A control station's lid is screwed to its base at four corners and must keep out dust and splashes (IP54); this part seals that joint, 100,000 a year. It lies in a groove of the lid, 1.5 mm wide and 3.0 mm deep, and a tongue of the base, 1.2 mm wide, enters the groove by 1.4 mm. Measured from the box's middle, the groove's centre line is a 45.2 x 111.2 mm rectangle with a bay on each long side, out to x = 35.1 between y = -42.6 and 30.1 and the same after half a turn, with corners of 3.1 mm outside and 4.4 mm inside; the lid is turned over and handled during wiring, and the seal must not drop out.

Groove and tongue leave 3.0 - 1.4 = 1.6 mm of height. A section 2 mm high is squeezed by 0.4 mm, or 20%. Rubber needs room to bulge, so the section is only 1 mm wide: 2.0 mm² in a space of 2.4 mm².

A strip that narrow would fall out of a 1.5 mm groove when the lid is turned over. So 24 beads, 1.9 mm across, wedge it in with 0.2 mm of interference a side. The line is about 345 mm long, which puts a bead every 14 mm. They fill only the half of the height next to the groove's floor, away from the tongue.

The material is EPDM, pressed to shape from a weighed charge. Moulding it as a closed ring avoids a glued joint, and the tool is parted at half height, clear of the sealing faces.

The part in FreeCAD (millimetres):

```python
"""Gasket."""

import FreeCAD as App
import Part
from FreeCAD import Vector

BOX_W = 74
BOX_L = 115
BOX_R = 5
WALL = 2.5
LID_WALL = 3.8
CORNER_W, CORNER_L, MOUNT_L = 10, 10.5, 10  # chambers for the lid screws and the wall screws, outside the seal
GASKET_W = 1
GASKET_H = 2
BEADS, BEAD_D = 24, 1.9  # they wedge the gasket in its groove
MOUNT_Y = 37


def room(wall):
    """What lies within walls of this thickness. They pass inboard of all six screws; at each end the side that has
    no wall screw is the wires' way from the gland to the terminals"""
    x, y = BOX_W / 2 - wall, BOX_L / 2 - wall
    end_x = x - WALL - CORNER_W
    corner_y = y - WALL - CORNER_L
    mount_y = MOUNT_Y - MOUNT_L / 2 - wall
    r = BOX_R - wall
    inner_r = BOX_R - WALL + wall
    corners = [
        (Vector(-end_x, -y, 0), r),
        (Vector(end_x, -y, 0), r),
        (Vector(end_x, -corner_y, 0), inner_r),
        (Vector(x, -corner_y, 0), r),
        (Vector(x, mount_y, 0), r),
        (Vector(end_x, mount_y, 0), inner_r),
        (Vector(end_x, y, 0), r),
        (Vector(-end_x, y, 0), r),
        (Vector(-end_x, corner_y, 0), inner_r),
        (Vector(-x, corner_y, 0), r),
        (Vector(-x, -mount_y, 0), r),
        (Vector(-end_x, -mount_y, 0), inner_r),
    ]
    edges = []
    start = Vector(-end_x, -mount_y - inner_r, 0)
    for i, (corner, radius) in enumerate(corners):
        to_previous = (corners[i - 1][0] - corner).normalize()
        to_next = (corners[(i + 1) % len(corners)][0] - corner).normalize()
        arc_start = corner + to_previous * radius
        arc_end = corner + to_next * radius
        centre = corner + (to_previous + to_next) * radius
        arc_middle = centre + (corner - centre).normalize() * radius
        edges.append(Part.LineSegment(start, arc_start).toShape())
        edges.append(Part.Arc(arc_start, arc_middle, arc_end).toShape())
        start = arc_end
    return Part.Wire(edges)


def seal_track(width, height):
    outer = Part.Face(room((LID_WALL - width) / 2)).extrude(Vector(0, 0, height))
    return outer.cut(Part.Face(room((LID_WALL + width) / 2)).extrude(Vector(0, 0, height)))


track = room(LID_WALL / 2)
beads = [
    Part.makeCylinder(BEAD_D / 2, GASKET_H / 2, point + Vector(0, 0, GASKET_H / 2))
    for point in track.discretize(Number=2 * BEADS + 1)[1::2]
]

result = seal_track(GASKET_W, GASKET_H).multiFuse(beads).removeSplitter()
Part.show(result)
```
